A steadied camera hangs on rubber balls under the nose of a drone. This part is the fixed plate that the balls hang from. Sizes are x from the centre line and y forward from the rear pair of fixings.
- Four clips on the aircraft's rails press on its top face. Their M3 screws come down at x ±41, y 0 and 38, and need threads at the plate.
- Eight balls snap into 7 mm holes and are made for a 2 mm plate. Centres: (0, 109), (±8, 95), (0, 81), (±16, 81), (±28, 59). Each ball is 14 mm across.
- Load: 0.5 kg hangs at the middle of the balls, y 82.5, and landings reach 3 g.
- A cover below moves with the camera. It is 102 mm wide, and the plate should stay within its outline.
- Keep it light; damp air.
- 10 a year.

The plate is a cantilever: 0.5 × 9.81 × 3 = 14.7 N acts 44.5 mm ahead of the front fixings, or 0.65 N m. The balls fix the thickness at 2 mm, so width has to carry it.

I rout the plate from phenolic laminate, which is light and does not mind damp. It is 96 mm wide at the fixings and tapers at 30 degrees a side to a 9 mm radius round the foremost ball. That follows the triangle of balls and leaves at least 5.5 mm of rim outside their holes.

Threads cut in 2 mm laminate would strip, so the four fixing holes are 4.2 mm, for knurled steel nuts pressed in from below. The screws then pull the nuts tighter into the plate.

A 44 × 40 mm window between the fixings saves about 5 g. In line with the front pair some 49 mm of width remains, and the stress there is about 20 MPa.

CAD program (build123d, mm):

```python
"""Nose plate, top face up. Here y counts from the aircraft's origin: the rear pair of fixings is at y 175."""

import math
from build123d import *

BROACH_HOLE_D = 4.2
PLATE_T = 2
RAIL_X = 30
RAIL_CLIP_SCREW = 11
NOSE_Y, NOSE_CLIP_Y = 194, 19
NOSE_TIP_Y, NOSE_ANGLE = 284, 30  # plates and cover taper at this angle to the foremost ball
NOSE_PLATE = (48, 165, 9)
NOSE_WINDOW = (44, 40, 6)
NOSE_WINDOW_Y = 194
BALLS = [(0, NOSE_TIP_Y), (-8, 270), (8, 270), (-16, 256), (0, 256), (16, 256), (-28, 234), (28, 234)]  # centred over all that hangs on them
BALL_NECK = 7
TUB_R = 8


def polar(r, angle, centre=(0, 0)):
    return (centre[0] + r * math.cos(math.radians(angle)), centre[1] + r * math.sin(math.radians(angle)))


def grid(size, centre=(0, 0)):
    return [(centre[0] + i * size[0] / 2, centre[1] + j * size[1] / 2) for i in (-1, 1) for j in (-1, 1)]


CLIP_SPAN = 2 * (RAIL_X + RAIL_CLIP_SCREW)
NOSE_SCREWS = grid((CLIP_SPAN, 2 * NOSE_CLIP_Y), (0, NOSE_Y))


def wedge(half_width, rear, tip_r, inset=0):
    """In its place, in plan: parallel sides that taper to a round tip."""
    half_width, rear, tip_r = half_width - inset, rear + inset, tip_r - inset
    tip = polar(tip_r, NOSE_ANGLE, (0, NOSE_TIP_Y))
    shoulder = tip[1] - (half_width - tip[0]) / math.tan(math.radians(NOSE_ANGLE))
    with BuildSketch() as outline:
        with BuildLine():
            Polyline((-tip[0], tip[1]), (-half_width, shoulder), (-half_width, rear), (half_width, rear), (half_width, shoulder), tip)
            RadiusArc(tip, (-tip[0], tip[1]), -tip_r)
        make_face()
        fillet(outline.vertices().filter_by(lambda v: v.Y < NOSE_TIP_Y), TUB_R - inset)
    return outline.sketch


with BuildPart() as plate:
    with BuildSketch():
        add(wedge(*NOSE_PLATE))
        with Locations(*BALLS):
            Circle(BALL_NECK / 2, mode=Mode.SUBTRACT)
        with Locations(*NOSE_SCREWS):
            Circle(BROACH_HOLE_D / 2, mode=Mode.SUBTRACT)
        with Locations((0, NOSE_WINDOW_Y)):
            RectangleRounded(*NOSE_WINDOW, mode=Mode.SUBTRACT)
    extrude(amount=PLATE_T)

result = plate.part
```
